This case joins a paint sprayer's motor, gears, pump and stand; 30,000 a year, at 5 to 40 °C. The pump pulls it down with 1.63 kN against the crank bushes, 28 times a second. In mm, seen from the front as (right,up) from the crank axis, with d ahead of the motor face, it takes: bushes 17 at (0,0), d22.75, and 12 at (26.4,−40.2), d13.25; gears 77.5 and 47.6 across on them; the motor's 22 spigot at (0,−26), with M5 screws on radius 28 at 30, 150, 240 and 300°; the pump, M6 at (±27,−79) and (±27,−92), d34; a 37 felt ring round its plunger, d41, 72 down; the cover, d71, M5 at (±48,−2) and (±46,−68), 5 mm dowels at (−47,−39) and (37,30); the stand, 106.5 down, M6 at ±38.5, d9; a triac, M4 at (48.5,−20) and (48.5,−50); a board, M3 at (±49,19), d−13; earth, M4 at (−48,−20), d−7; and a 28-wide switch reaching down to 36 up, d8.

So many seats and bosses in one piece, at this volume, call for a die casting in aluminium A380. A 4 mm plate carries the motor, and a drafted wall round the gears runs forward from it, 2.6 mm thick at the rim. Draft is 1.5 degrees. The bush and spigot seats are cored undersize and then bored, so that the gear centres come from machining.

The pump's load is the hard case. Its two pads reach forward from the plate below the gear room, and a gusset ties each to the cover-screw post beside it. A 5.5 mm core runs into each gusset from behind to keep the metal even. I estimate 79 MPa at the worst corner, against about 140 MPa that the alloy bears in fatigue; this is still to be tested.

The cover screws pass through hollow 14 mm posts with 5 mm floors, so short screws serve. A niche in the top clears the power switch.

The model, in FreeCAD:

```python
"""Gear case. x runs right, y back and z up from the ground; the crank axis is at x = 0, z = 252, and the motor face at y = 21."""

import FreeCAD as App
import Part
from FreeCAD import Vector
from math import acos, atan2, cos, degrees, dist, radians, sin, sqrt, tan

TUBE = 25
CROSS_Z = 133
DECK = CROSS_Z + TUBE / 2
MOUNTS = [(-38.5, 12), (38.5, 12)]
SEAM = (0, (54, 146), (79.5, 208), (78.5, 283), (65, 305), 315, 1.5, 2.5)
DRAFT = 1.5
NICHE_Y = 7
NICHE_Z = 280.5
NICHE_W = 34
MOTOR_TEETH = 14
WHEEL_TEETH = 46
FAST_MODULE = 1
PINION_TEETH, CRANK_TEETH, SLOW_MODULE = 17, 60, 1.25
CRANK, MOTOR = (0, 252), (0, 226)
FAST_GAP, SLOW_GAP = FAST_MODULE * (MOTOR_TEETH + WHEEL_TEETH) / 2, SLOW_MODULE * (PINION_TEETH + CRANK_TEETH) / 2
DROP = (SLOW_GAP**2 - FAST_GAP**2 + dist(CRANK, MOTOR) ** 2) / (2 * dist(CRANK, MOTOR))
CLUSTER = (sqrt(SLOW_GAP**2 - DROP**2), CRANK[1] - DROP)
LARGE_BUSH, SMALL_BUSH = (12, 17, 25, 22, 2.5), (8, 12, 12, 16, 2)  # bore, outside, length, flange and its thickness. Mean pv at 207 bar: 1.6 and 1.3 MPa m/s, of 1.8
PLATE_Y, PLATE_T, JOINT_Y = 17, 4, -50
MOTOR_Y = PLATE_Y + PLATE_T
CRANK_SEATS, CLUSTER_SEATS = (-33.25, -1.75), (-16.75, 7.75)  # y of the bush seats' faces in cover and case
SHAFTS = [(CRANK, LARGE_BUSH, CRANK_SEATS), (CLUSTER, SMALL_BUSH, CLUSTER_SEATS)]
TUB = [((-34.5, 193), 10), (CLUSTER, 29), (CRANK, 43)]
TUB_WALL, POST_D, POST_FLOOR, SPIGOT_D = 2.6, 14, 5, 22
CASE_SCREWS = [(-48, 250), (48, 250), (-46, 184), (46, 184)]
DOWELS = [(-47, 213), (37, 282)]
FELT = (37, 25, 5)  # it shuts the hole by which the pump enters the tub from below, and is picked out to put a socket on the pump's hexagon round the plunger
MOTOR_SCREWS = [(28 * cos(radians(a)), 28 * sin(radians(a))) for a in (30, 150, 240, 300)]
PUMP_SCREWS = [(s * 27, z) for s in (-1, 1) for z in (160, 173)]
GUSSET = [(32, 170), (44, 177), (44, 184), (32, 184)]  # it hangs each of the pump's pads on the post beside it
GUSSET_CORES, GUSSET_CORE_D, GUSSET_CORE_L = [(s * 35, 179) for s in (-1, 1)], 5.5, 25
FOOT_W, FOOT_H = 13, 14
BOARD_Y = 34
BOARD_Z = 278
BOARD_HOLES = [(-49, -7), (49, -7)]
BOARD_SCREWS = [(x, BOARD_Z + z) for x, z in BOARD_HOLES]
TRIAC = (48.5, 217)
TRIAC_PITCH = 30
TRIAC_SCREWS = [(TRIAC[0], TRIAC[1] + side * TRIAC_PITCH / 2) for side in (-1, 1)]
EARTH, EARTH_Y = (-48, 232), MOTOR_Y + 7
PUMP = (0, -20, 110)
TOP = 70
WING_PAD = 7


def polygon(y, points):
    """A closed outline through these (x, z) points in the upright plane at depth y."""
    return Part.makePolygon([Vector(x, y, z) for x, z in points + points[:1]])


def slope(angle):
    return tan(radians(angle))


def bore(spots, start, end, d):
    """Straight holes along y, from y = start to y = end."""
    along = Vector(0, end - start, 0)
    return [Part.makeCylinder(d / 2, abs(end - start), Vector(x, start, z), along) for x, z in spots]


def boss(spots, tip, root, d):
    """Drafted bosses or core pins along y, d across at the tip."""
    length = abs(root - tip)
    along = Vector(0, 1 if root > tip else -1, 0)
    return [
        Part.makeCone(d / 2, d / 2 + slope(DRAFT) * length, length, Vector(x, tip, z), along)
        for x, z in spots
    ]


def belt(y, circles, grow=0):
    """The outline of a belt round these (centre, radius) circles; they go anticlockwise."""
    pairs = list(zip(circles, circles[1:] + circles[:1]))
    sides = [degrees(atan2(b[1] - a[1], b[0] - a[0]) - acos((r - s) / dist(a, b))) for (a, r), (b, s) in pairs]
    arcs = []
    for k, (c, r) in enumerate(circles):
        first, sweep = sides[k - 1], (sides[k] - sides[k - 1]) % 360
        arcs.append(
            [
                Vector(c[0] + (r + grow) * cos(radians(a)), y, c[1] + (r + grow) * sin(radians(a)))
                for a in (first, first + sweep / 2, first + sweep)
            ]
        )
    edges = []
    for arc, following in zip(arcs, arcs[1:] + arcs[:1]):
        edges.append(Part.Arc(*arc).toShape())
        edges.append(Part.LineSegment(arc[2], following[0]).toShape())
    return Part.Wire(edges)


def skin(*outlines):
    return Part.makeLoft(list(outlines), True, True)


def slab(y, width, low, high, corner=0):
    x, low, high = width / 2 - corner, low + corner, high - corner
    corners = [(-x, low), (x, low), (x, high), (-x, high)]
    return belt(y, [(c, corner) for c in corners]) if corner else polygon(y, corners)


def tub_wall(tip, root):
    """The drafted wall round the gears, from its rim at y = tip."""
    half, grow = TUB_WALL / 2, slope(DRAFT) * abs(root - tip)
    outside = skin(belt(tip, TUB, half), belt(root, TUB, half + grow))
    return outside.cut(skin(belt(tip, TUB, -half), belt(root, TUB, -half - grow)))


def floor_hole():
    """The core of the hole by which the pump enters the tub from below."""
    return Part.makeCone(
        FELT[0] / 2 + 0.9, FELT[0] / 2 - 0.4, PUMP[2] + TOP + 7 - DECK, Vector(*PUMP[:2], DECK), Vector(0, 0, 1)
    )


def niche(wall=0):
    """The room for the power switch, or with a wall its outside."""
    return skin(*[slab(y, NICHE_W + 2 * (wall + grow), NICHE_Z - wall - grow, SEAM[5] + grow, 3 + wall + grow) for y, grow in ((NICHE_Y - wall, 0), (MOTOR_Y + 1, 0.8))])


def case_casting():
    plate = [((-40, DECK + 6), 6), ((40, DECK + 6), 6), ((49, 200), 13), ((49, 255), 13), ((36, 283), 13), (CRANK, 46.5), ((-36, 283), 13), ((-49, 255), 13), ((-49, 200), 13)]
    pad = PUMP[1] + WING_PAD
    part = skin(belt(PLATE_Y, plate), belt(MOTOR_Y, plate, -0.1)).fuse(tub_wall(JOINT_Y, PLATE_Y))
    for spot, bush, seats in SHAFTS:
        part = part.fuse(boss([spot], seats[1], PLATE_Y, bush[0] + 11))
    part = part.removeSplitter()
    # the tub's floor is the largest face at the front of the plate
    front = [f for f in part.Faces if isinstance(f.Surface, Part.Plane) and abs(f.CenterOfMass.y - PLATE_Y) < 0.01]
    part = part.makeFillet(1.5, max(front, key=lambda f: f.Area).Edges)
    part = part.cut(floor_hole())
    tub_room = Part.makeCylinder(TUB[-1][1], PLATE_Y, Vector(CRANK[0], PLATE_Y, CRANK[1]), Vector(0, -1, 0))
    part = part.fuse(niche(TUB_WALL).common(tub_room))
    part = part.cut(niche())
    part = part.fuse(boss(CASE_SCREWS + DOWELS, JOINT_Y, PLATE_Y, POST_D))
    pump_pad = skin(slab(pad, 13, PUMP_SCREWS[0][1] - 6.5, 183, 3), slab(PLATE_Y, 14.6, PUMP_SCREWS[0][1] - 7.3, 183.8, 3.8))
    for side in (-1, 1):
        part = part.fuse(pump_pad.translated(Vector(side * PUMP_SCREWS[-1][0], 0, 0)))
    gusset = skin(
        polygon(pad, GUSSET),
        polygon(PLATE_Y, GUSSET).makeOffset2D(slope(DRAFT) * (PLATE_Y - pad), join=2).Wires[0],
    )
    part = part.fuse(gusset).fuse(gusset.mirror(Vector(0, 0, 0), Vector(1, 0, 0)))
    for x, y in MOUNTS:
        foot = skin(slab(y - FOOT_W / 2, FOOT_W - 1, DECK, DECK + FOOT_H), slab(PLATE_Y, FOOT_W, DECK, DECK + FOOT_H + 0.6))
        part = part.fuse(foot.translated(Vector(x, 0, 0)))
    return (
        part.fuse(boss(BOARD_SCREWS, BOARD_Y, MOTOR_Y, 7))
        .fuse(boss([EARTH], EARTH_Y, MOTOR_Y, 9))
        .fuse(boss(TRIAC_SCREWS, PLATE_Y - 9, PLATE_Y, 9))
        .cut(boss(CASE_SCREWS + DOWELS, JOINT_Y + POST_FLOOR, MOTOR_Y, 9.2))
        .cut(boss(CASE_SCREWS, JOINT_Y, JOINT_Y + POST_FLOOR, 5.5))
        .cut(boss(PUMP_SCREWS, pad, MOTOR_Y, 6.4))
        .cut(boss(GUSSET_CORES, MOTOR_Y - GUSSET_CORE_L, MOTOR_Y, GUSSET_CORE_D))
        .cut(boss([(MOTOR[0] + x, MOTOR[1] + z) for x, z in MOTOR_SCREWS], PLATE_Y, MOTOR_Y, 5.5))
    )


part = case_casting()
for spot, d in ((CRANK, LARGE_BUSH[1]), (CLUSTER, SMALL_BUSH[1]), (MOTOR, SPIGOT_D)):
    part = part.cut(bore([spot], CRANK_SEATS[1], CRANK_SEATS[1] + 40, d))
part = part.cut(bore(DOWELS, JOINT_Y, JOINT_Y + POST_FLOOR, 5.03))
part = part.cut([Part.makeCylinder(6 / 2, FOOT_H + 1, Vector(x, y, DECK)) for x, y in MOUNTS])
part = part.cut(bore(BOARD_SCREWS, BOARD_Y, BOARD_Y - 8, 3)).cut(bore(BOARD_SCREWS, BOARD_Y, BOARD_Y - 10, 2.5))
for y, spots in ((EARTH_Y, [EARTH]), (MOTOR_Y, TRIAC_SCREWS)):
    part = part.cut(bore(spots, y, y - 7.5, 4)).cut(bore(spots, y, y - 9.5, 3.3))

result = part.removeSplitter()
Part.show(result)
```
